Design the pair of blunt fangs, each with a small claw, for the face of a glossy black toy spider for ages 8 and up. They plug into a flat shelf of the belly, whose top is our datum: it has two slots of 1.96 mm across by 1.16 mm, 21.8 mm apart, open downward. The shelf is 2.3 mm thick and ends 2.8 mm ahead of the middle of the slots. Between them it is left open over a width of 17.6 mm, where the fangs may hang below its top. The head shell comes down afterwards with its front about 7 mm ahead of the slots; its mouth is two ellipses, 10.6 mm wide and 13.2 mm high, centred 5 mm either side of the middle and 3.9 mm above the shelf, and open below. The fangs carry no load but a child's fingers, and 100,000 pairs a year are wanted.

Both fangs share one ABS moulding, so there is one piece to fit and they always sit level. Each is the front of an ellipsoid 9.6 mm wide and 12.8 mm high. That leaves 0.5 mm at the sides of the mouth and 0.2 mm above.

Solid fangs would sink in the gloss, so they are hollow from behind, with about 1.2 mm of wall. The open back lets the mould draw toward the front.

A bar 2.4 mm high and 1.2 mm thick joins them and runs out to the slots. There two arms turn back and end in prongs of 2 × 1.2 mm, 2.2 mm long, which press in with 0.04 mm of grip. Two prongs so far apart also keep the pair from turning.

The claws are cones 3 mm long that point to the middle and droop by 20°. They end 0.7 mm across, not in a point, but still have to pass the toy standard's test for sharp points.

CAD program (CadQuery, mm):

```python
"""Fangs, placed as in the whole spider: it looks toward -y, and z is up.
The shelf's top, the brief's datum, is at z = 6.7 (the last figure of FEELER_AT), and the middle of the slots at y = -18.8.
"""

import math

import cadquery as cq

WALL = 1.2
PEG_LENGTH = 2.2
FANG_AT, FANG_RADII, FANG_BACK = (5, -22.2, 10.6), (4.8, 6, 6.4), 1.4
CLAW_AT, CLAW_D, CLAW_LENGTH, CLAW_DROOP = (4, 5.7), (2.2, 0.7), 3, 20      # under each fang, toward the middle: x and z of its root
PRONG_X, PRONG_Y, PRONG_W = 10.9, -18.8, 2
FEELER_AT = (14.3, -19.4, 6.7)


def block(x, y, z):
    """A box between two x, two y and two z."""
    size = [b - a for a, b in (x, y, z)]
    return cq.Workplane("XY").box(*size, centered=False).translate((x[0], y[0], z[0]))


def ellipsoid(radii, inset=0):
    ball = cq.Workplane(cq.Plane((0, 0, 0), (0, 0, -1), (1, 0, 0))).sphere(1).val()
    a, b, c = (r - inset for r in radii)
    stretch = cq.Matrix([[a, 0, 0, 0], [0, b, 0, 0], [0, 0, c, 0], [0, 0, 0, 1]])
    return cq.Workplane(obj=ball.transformGeometry(stretch))


(x, y, z), (wide, deep, high) = FANG_AT, FANG_RADII
back, bar_z = y + FANG_BACK, FEELER_AT[2]
droop = math.radians(CLAW_DROOP)
claw = cq.Solid.makeCone(
    CLAW_D[0] / 2,
    CLAW_D[1] / 2,
    CLAW_LENGTH,
    cq.Vector(CLAW_AT[0], back - WALL, CLAW_AT[1]),
    cq.Vector(-math.cos(droop), 0, -math.sin(droop)),
)
arm, prong = (PRONG_X - PRONG_W / 2, PRONG_X + PRONG_W / 2), (PRONG_Y - WALL / 2, PRONG_Y + WALL / 2)
hollow = ellipsoid((wide, deep + FANG_BACK + 0.3, high), WALL)

fangs = (
    ellipsoid((deep, wide, high))
    .rotate((0, 0, 0), (0, 0, 1), 90)
    .translate(FANG_AT)
    .cut(block((x - 2 * wide, x + 2 * wide), (back, back + 2 * deep), (z - 2 * high, z + 2 * high)))
    .union(cq.Workplane(obj=claw))
    .union(block((0, arm[1]), (back - WALL, back), (bar_z, bar_z + 2.4)))
    .union(block(arm, (back, prong[1]), (bar_z, bar_z + 2.4)))
    .union(block(arm, prong, (bar_z - PEG_LENGTH, bar_z)))
    .cut(hollow.translate((x, back + 0.3, z)))
    .mirror("YZ", union=True)
)

result = fangs
```
